Between the carriage of a laser gantry and the plate that carries its Z column stands this spacer, which passes through a slot 214 mm high in the beam's sheet covers. The carriage's face lies 5.5 mm behind the front of the covers, and the plate must run 25 mm ahead of them; six M6 bolts, at ±39 mm across and 0 and ±72 mm up from the spacer's middle, run from the plate through to the carriage, with two 6 mm dowels on the centre line at ±50 mm. About 55 kg hangs from it, centred up to 200 mm ahead, and at the ends of travel the uprights come within 103 mm of its middle; 30 are needed a year, for a shop with glass dust.

The spacer sets how squarely the Z column stands on the carriage, so what matters is two parallel faces. I mill a plain block of 6061-T6, 100 x 196 x 30.5 mm. The thickness is 5.5 + 25 mm.

A height of 196 mm leaves 9 mm to the covers above and below. A width of 100 mm leaves 11 mm from the bolts' centres to the edge, and about 53 mm to the nearer upright.

The load tips the joint with 55 x 9.81 x 0.2 = 108 N m. About the lower edge, the top bolts have a lever of 170 mm and carry roughly 230 N each, little for M6.

The bolt holes are plain 6.6 mm clearance holes, so one set of bolts clamps plate, neck and carriage together. The two dowels run through 6 mm holes and fix the position.

CAD program (CadQuery, mm):

```python
"""Neck. Reaches out between the lips of the beam covers.

x counts from the middle of the Z column, so the neck's own middle is x = 210; y = 0 is the front of the covers, with the carriage toward +y; z = 0 is the neck's middle.
"""

import cadquery as cq

X_GUIDE = dict(block=(44, 77.5, 30))
X_SEAT = ((-12.5, 17.5), 29.5, 32.5, 16)
BEAM = (150, 200, 6)
BEAM_Y = 165
BEAM_FACE = BEAM_Y - BEAM[0] / 2
X_BLOCK_TOP = BEAM_FACE - X_SEAT[1] - X_GUIDE["block"][2]
CARRIAGE = (60, 360)
CARRIAGE_H = 196
CARRIAGE_Y, NECK_X, NECK_W, NECK_FRONT = X_BLOCK_TOP - 25, sum(CARRIAGE) / 2, 100, -25
Z_BASE_BOLTS, Z_BASE_DOWELS = [(x, z) for x in (-39, 39) for z in (-72, 0, 72)], [(0, -50), (0, 50)]
CLEAR = {3: 3.4, 4: 4.5, 5: 5.5, 6: 6.6, 8: 9, 10: 11, 12: 13.5, 16: 17.5, 20: 22}

t = CARRIAGE_Y - NECK_FRONT
neck = (
    cq.Workplane("XZ", origin=(NECK_X, NECK_FRONT, 0))
    .rect(NECK_W, CARRIAGE_H)
    .extrude(-t)
    .pushPoints(Z_BASE_BOLTS)
    .hole(CLEAR[6])
    .pushPoints(Z_BASE_DOWELS)
    .hole(6)
)

result = neck
```
